We need the drive nozzle of a small multistage ejector. It turns compressed air at 5.5 bar (6 at most) into a supersonic jet, and may pass 120 L/min of free air at 5.5 bar.

Take the end face of the plastic diffuser tube as datum. On the supply side the nozzle sits in a 14 mm bore that starts 3 mm from the datum, behind a lead-in cone, and is reamed to 14 mm from it. An O-ring of 1.5 mm cord must seal there, and it enters along the bore. On the other side the tube has an 8 mm socket, reamed 6 mm deep. Its 3 mm throat begins 13 mm from the datum, and drawn air enters from the side between 4.5 and 10.5 mm. The jet must run true to that throat.

When the tube is pulled out for service, the nozzle has to come with it. Clean, oil-free air. 400 a year.

Flow fixes the throat. At 5.5 bar a choked hole of 1.45 mm passes about 120 L/min, allowing for a discharge coefficient of 0.93. Behind it the bore flares to 2 mm over 3 mm, an area ratio of 1.9, which takes the jet to about Mach 2.

The nozzle is turned from 6061-T6. Pilot, throat and flare are cut in one chucking, since an offset between them would push the jet off the axis of the 3 mm throat.

The pilot is 8.05 mm across and 5 mm long. In the 8 mm socket that is a light press, 0.6% of strain in the plastic, enough to bring the nozzle out with the tube. Beyond the pilot the outside tapers to 2.8 mm at the tip, 11 mm from the datum, which leaves room for the drawn air to flow in round it.

The head is 13.9 mm across and 12 mm long, with the O-ring groove 8 mm from the datum. A 6.5 mm feed bore leads to the throat through a 60° cone.

CAD program (CadQuery, mm):

```python
"""Nozzle."""

import math
import cadquery as cq

GLAND_W = 2.0
SLIDE_GLAND_DEEP = 1.25  # squeezes the O-ring's 1.5 mm cord by 17%, as it is pushed along its bore
SEAT_D = 14
THROAT_D, JET_D, JET_L, FEED_D, FEED_L, FEED_ANGLE = 1.45, 2, 3, 6.5, 15, 30
NOZZLE_TIP, NOZZLE_TIP_D, NOZZLE_PILOT_L, NOZZLE_PILOT_D = 11, 2.8, 5, 8.05  # strains the socket 0.6%, and comes out with its tube
NOZZLE_HEAD_D, NOZZLE_HEAD_L, NOZZLE_LEAD, NOZZLE_RING_X = SEAT_D - 0.1, 12, 0.6, 8


def slope(degrees):
    return math.tan(math.radians(degrees))


def nozzle_front():
    return [(-NOZZLE_TIP, NOZZLE_TIP_D / 2), (-NOZZLE_PILOT_L, NOZZLE_PILOT_D / 2), (0, NOZZLE_PILOT_D / 2)]


def nozzle_back():
    r = NOZZLE_HEAD_D / 2
    return [(NOZZLE_HEAD_L, r - NOZZLE_LEAD), (NOZZLE_HEAD_L - 2 * NOZZLE_LEAD, r), (0, r)]


def gland(x, bore):
    """The section of an O-ring's groove, for a seal in that bore."""
    r, root, half = bore / 2, bore / 2 - SLIDE_GLAND_DEEP, GLAND_W / 2
    return cq.Workplane("XY").polyline([(x - half, root), (x + half, root), (x + half, r), (x - half, r)]).close()


feed_end = NOZZLE_HEAD_L - FEED_L
inside = [(NOZZLE_HEAD_L, FEED_D / 2), (feed_end, FEED_D / 2), (feed_end - (FEED_D - THROAT_D) / 2 / slope(FEED_ANGLE), THROAT_D / 2),
          (JET_L - NOZZLE_TIP, THROAT_D / 2), (-NOZZLE_TIP, JET_D / 2)]
nozzle = (
    cq.Workplane("XY")
    .polyline([*nozzle_front(), *reversed(nozzle_back()), *inside])
    .close()
    .revolve(360, (0, 0, 0), (1, 0, 0))
    .cut(gland(NOZZLE_RING_X, SEAT_D).revolve(360, (0, 0, 0), (1, 0, 0)))
)

result = nozzle
```
